Two flat cables cross a robot's bending wrist and wind up as it turns through 245°. Design the spool that turns with the wrist; 200 a year. Heights are from the end face of the shaft stub that it sits on.

- Stub: 24 mm bore, two M3 threads at ±17 mm on y, and four M4 screw heads, 7 mm across and 4 high, on a 40 mm circle at ±60° and ±120°.
- Cables: each 1.6 × 10 mm, on edge, side by side, lower edge at 7.5. They may bend no tighter than 10 thicknesses where they flex.
- Two plugs stand in the bore and snap into a 2 mm panel on the stub's face: 8 × 10 mm at x 5.8, and 8 × 13 mm at x −4.4.
- Surroundings: a 62 mm hole up to 7.5, then a guide wall that comes no nearer the axis than 32.9. The cover is at 23.8.

The cables must be replaceable by hand.

The shape has a curved channel with overhanging lips and carries almost no load. Printing it in PA12 powder needs no tool, and the nylon is kind to the cables.

The drum is 42 mm across, so the inner cable bends at 21 mm, or 13 thicknesses. A 60 mm flange, 2.5 mm thick, carries the cables' lower edges at the right height and turns inside the 62 mm hole.

From the drum a curved channel leads the cables inward to the plugs, leaving the drum on its tangent so there is no kink. It is 3 mm wide for 3.2 mm of cable, so it grips them; the tighter bend in there never flexes. Two 0.4 mm lips keep them down, and they can still be pulled out by hand.

The floor is 2 mm thick, as the plugs need, with 0.2 mm of play round each. Pockets clear the four M4 heads, and two deep counterbores take the M3 screws. The top, at 21, stays 2.8 mm under the cover.

The part in FreeCAD (millimetres):

```python
"""Lead spool, with z = 52 on the stub's end face. Turns with the wrist. Its floor holds the two plugs; it grips the two flat cables, the jumpers, under a pair of lips, and winds them on as the wrist bends up."""

import FreeCAD as App
import Part
from FreeCAD import Vector
from math import cos, radians, sin

CLEAR = {2: 2.4, 2.5: 2.9, 3: 3.4, 4: 4.5, 5: 5.5, 6: 6.6, 8: 9, 10: 11, 12: 13.5}
HEAD = {2: 3.8, 2.5: 4.5, 3: 5.5, 4: 7, 5: 8.5, 6: 10, 8: 13, 10: 16, 12: 18}  # ISO 4762


def ring(r, count, first=0, centre=(0, 0)):
    return fan(r, [first + 360 * k / count for k in range(count)], centre)


def fan(r, angles, centre=(0, 0)):
    return [(centre[0] + r * cos(radians(a)), centre[1] + r * sin(radians(a))) for a in angles]


def on_z(z, points):
    return [Vector(x, y, z) for x, y in points]


STUB_BEARING = (50, 65, 7)
STUB_BEARING_Y = 42
STUB_SCREWS = fan(20, (60, 120, 240, 300))
JUMPER = 1.6
JUMPER_WIDTH = 10
CLIP_PINCH = 0.2
CLIP_LIP = 0.4
DECK_Y, DECK_TOP, CLIP_TOP = 57, 59.5, 73  # the flange's underside, its top, on which the jumpers stand, and the spool's top
LINE_PLUG = (25, 8)
LINE_PLUG_HEIGHTS = (10, 13)
GUIDE_WALL = 1.6
SPOOL_D, SPOOL_BORE, SPOOL_FLANGE_D, SPOOL_SCREWS, SPOOL_GRIP = 42, 26, 60, ring(17, 2, 90), 4
SPOOL_EXIT, SPOOL_OFFSET, SPOOL_FLOOR = 60, 12, 2  # the angle and the distance of the channel's centre; the floor that holds the plugs
SPOOL_BEND = SPOOL_D / 2 + JUMPER - SPOOL_OFFSET  # the channel, which holds the jumpers still, leaves the drum on its tangent
STUB_PLUG_X = (5.8, -4.4)
PLUG_PLAY = 0.2
BODY = 73
STUB_STEPS = (BODY / 2 - 5, BODY / 2, STUB_BEARING_Y + STUB_BEARING[2], STUB_BEARING_Y + STUB_BEARING[2] + 3)


def sector(r0, r1, start, end, centre=(0, 0)):
    """A part of a ring, between two angles."""
    inner, outer = (on_z(0, fan(r, (start, (start + end) / 2, end), centre)) for r in (r0, r1))
    return Part.Face(Part.Wire([
        Part.Arc(outer[0], outer[1], outer[2]).toShape(),
        Part.LineSegment(outer[2], inner[2]).toShape(),
        Part.Arc(inner[2], inner[1], inner[0]).toShape(),
        Part.LineSegment(inner[0], outer[0]).toShape(),
    ]))


def prism(face, start, end):
    """The face, drawn in (x, y), from start to end along z."""
    return face.translated(Vector(0, 0, start)).extrude(Vector(0, 0, end - start))


def rods(d, places, length):
    return [Part.makeCylinder(d / 2, length, p) for p in places]


def lead_clip(channel):
    """A channel that pinches the two jumpers, side by side, under a pair of lips; channel(width) gives its outline."""
    width, lips = 2 * JUMPER - CLIP_PINCH, DECK_TOP + JUMPER_WIDTH + 0.5
    return [prism(channel(width), DECK_TOP, lips), prism(channel(width - 2 * CLIP_LIP), lips, CLIP_TOP)]


face, (centre,) = STUB_STEPS[3], fan(SPOOL_OFFSET, [SPOOL_EXIT])

drum = Part.makeCylinder(SPOOL_D / 2, CLIP_TOP - face, Vector(0, 0, face))
flange = Part.makeCylinder(SPOOL_FLANGE_D / 2, DECK_TOP - DECK_Y, Vector(0, 0, DECK_Y))
guide = prism(sector(SPOOL_BEND - JUMPER, SPOOL_BEND + JUMPER + GUIDE_WALL, SPOOL_EXIT - 90, SPOOL_EXIT, centre), DECK_TOP, CLIP_TOP)
guide = guide.makeFillet(0.6, [e for e in guide.Edges if e.BoundBox.ZLength > 1])
spool = drum.multiFuse([flange, guide]).removeSplitter()

bore = Part.makeCylinder(SPOOL_BORE / 2, CLIP_TOP - face - SPOOL_FLOOR, Vector(0, 0, face + SPOOL_FLOOR))
spool = spool.cut([bore] + rods(HEAD[4] + 1.5, on_z(face, STUB_SCREWS), DECK_Y - face))

plugs = []
for x, height in zip(STUB_PLUG_X, LINE_PLUG_HEIGHTS):
    width, length = LINE_PLUG[1] + 2 * PLUG_PLAY, height + 2 * PLUG_PLAY
    plugs.append(Part.makeBox(width, length, SPOOL_FLOOR, Vector(x - width / 2, -length / 2, face)))
spool = spool.cut(plugs)

spool = spool.cut(lead_clip(lambda width: sector(SPOOL_BEND - width / 2, SPOOL_BEND + width / 2, SPOOL_EXIT - 150, SPOOL_EXIT + 1, centre)))

heads = rods(HEAD[3] + 0.5, on_z(face + SPOOL_GRIP, SPOOL_SCREWS), CLIP_TOP - face - SPOOL_GRIP)
shanks = rods(CLEAR[3], on_z(face, SPOOL_SCREWS), SPOOL_GRIP)
spool = spool.cut(heads + shanks)

result = spool.removeSplitter()
Part.show(result)
```
